A scrap cart is pulled out from under a cutting machine by hand, and one of its rear wheels must be kept on its line. The wheel is 50 mm in diameter and 20 mm wide, with a groove 10 mm wide and 7 mm deep round its middle. Measured from its axis with the cart shut, it rolls 1400 mm outward. It runs first on a level steel runner that ends 1330 mm out, then, after a gap of 5 mm, on a tube at the same height, whose corners have a 12 mm radius. A stop block begins at 1420 mm. Slag dust falls on everything. 400 are needed a year.

The groove is already there, so the simplest guide is a bar lying in it. I use 8 x 6 mm S235 flat bar, sawn to 1430 mm and welded down; it needs no machining. No weld may lie along its sides: the wheel's rims roll 1 mm from them, and a 3 mm fillet would lift the wheel by 2 mm. So the runner must first get six 7 mm holes under the bar's middle line, 250 mm apart, through which the bar is plug-welded from below. On the tube it is welded across its end face only, with a bead no wider than the bar.

In the 10 mm groove it leaves 1 mm on each side, enough for a bar that is not quite straight. It is 6 mm high under a groove 7 mm deep, so the wheel still rolls on its rim and not on the bar.

The bar starts 25 mm behind the shut wheel's axis and ends 5 mm beyond its last position, so the wheel is guided over the whole 1400 mm. It also bridges the gap between runner and tube: there the wheel would sink a little over 1 mm, and the bar catches it after 1 mm. It stops 15 mm short of the stop block.

The part in build123d (millimetres):

```python
"""Drawer guide. x runs outward from the bar's rear end, so the shut wheel's axis is at x = 25; z = 0 is the face that the wheel rolls on."""

from build123d import *

DRAWER_TRAVEL = 1400
ROLLER = (50, 20)
DRAWER_GUIDE = (8, 6)


def span(ends):
    return ends[1] - ends[0]


def about(size):
    return -size / 2, size / 2


def block(xs, ys, zs, mode=Mode.ADD):
    with Locations((sum(xs) / 2, sum(ys) / 2, sum(zs) / 2)):
        Box(abs(span(xs)), abs(span(ys)), abs(span(zs)), mode=mode)


def flat_bar(ends, w, h):
    with BuildPart() as part:
        block((0, span(ends)), about(w), (0, h))
    return part.part


result = flat_bar((-ROLLER[0] / 2, DRAWER_TRAVEL + ROLLER[0] / 10), *DRAWER_GUIDE)
```
